- Front door of an electrical cabinet, opened for service.
- Opening to cover: 384 mm wide, 674 mm high. The door leaves 2 mm free at the lock side, the top and the bottom. Datum: the door's lower corner on the lock side.
- Two weld-on hinges on the cabinet's side wall, 90 and 580 mm up; their flaps are welded to the door's hinge-side edge, on a strip from 1 to 16 mm ahead of the wall's front.
- A quarter-turn lock for a 22.3 mm hole, 32 mm in and 392 mm up. Its cam grips 25 mm behind the door's face.
- The face lies 25 mm ahead of the cabinet's front edge, flush with the panel beside it.
- Cooling air leaves through the gaps round the door, so it isn't sealed.
- Grinding dust, knocks from trolleys. Make 150 a year.

The hinges need a side face to be welded to, and the door's face stands 25 mm ahead of the cabinet. Folding the four edges back by 25 mm gives both and stiffens the sheet against knocks.

I laser cut it from 2 mm DC01 and bend it with a 2 mm inside radius. The flanges end 5 mm short of the corners so that they clear each other in the press brake; with no seal to carry, the corners can stay open.

It weighs about 4.7 kg. Hung on hinges 490 mm apart, that pulls the upper one with only 4.7 × 9.81 × 0.19 / 0.49 = 18 N, so the sheet needs no backing plates there. The single 22.3 mm hole takes the lock, 32 mm from the free edge, where its cam can reach behind the neighbouring panel.

The part in OpenSCAD (millimetres):

```openscad
// Cabinet door, outer face down on z = 0 with its middle at the origin. The lock side is at -x and the door's lower edge at +y,
// so the brief's datum corner lies at (-191, 335).

$fn = 96;
eps = 0.01;

CABINET_WIDTH = 510;
PANEL_T = 2;
DOOR_DEPTH = 25;
DOOR_BOTTOM = 230;
DOOR_TOP = 900;
STRIP_WIDTH = 126;
DOOR_GAP = 2;
CONTROL_HOLE = 22.3;

// Positions across the cabinet's front: [sideways, up]
LOCK_SEAT = [160, 622];
DOOR_SEAT = [(CABINET_WIDTH + STRIP_WIDTH + DOOR_GAP) / 2, (DOOR_BOTTOM + DOOR_TOP) / 2];

width = CABINET_WIDTH - STRIP_WIDTH - DOOR_GAP;
height = DOOR_TOP - DOOR_BOTTOM;
holes = [[LOCK_SEAT[0] - DOOR_SEAT[0], DOOR_SEAT[1] - LOCK_SEAT[1]]];

// A rectangle standing on y = 0, with its two lower corners rounded.
module outline(span, depth, r) {
    hull() {
        for (side = [-1, 1])
            translate([side * (span / 2 - r), r])
                circle(r);
        translate([-span / 2, r])
            square([span, depth - r]);
    }
}

// Sheet of thickness t, bent up at both sides with an inner radius of t.
module folded(span, depth, t, length) {
    linear_extrude(length)
        difference() {
            outline(span, depth, 2 * t);
            translate([0, t])
                outline(span - 2 * t, depth - t + eps, t);
        }
}

// A tray on z = 0 with four flanges folded up.
module pan(width, height, depth, t) {
    translate([0, height / 2 - 2 * t - 1, 0])
        rotate([90, 0, 0])
            folded(width, depth, t, height - 4 * t - 2);
    translate([2 * t + 1 - width / 2, 0, 0])
        rotate([90, 0, 90])
            folded(height, depth, t, width - 4 * t - 2);
}

difference() {
    pan(width, height, DOOR_DEPTH, PANEL_T);
    for (p = holes)
        translate([p[0], p[1], -eps])
            cylinder(d = CONTROL_HOLE, h = PANEL_T + 2 * eps);
}
```
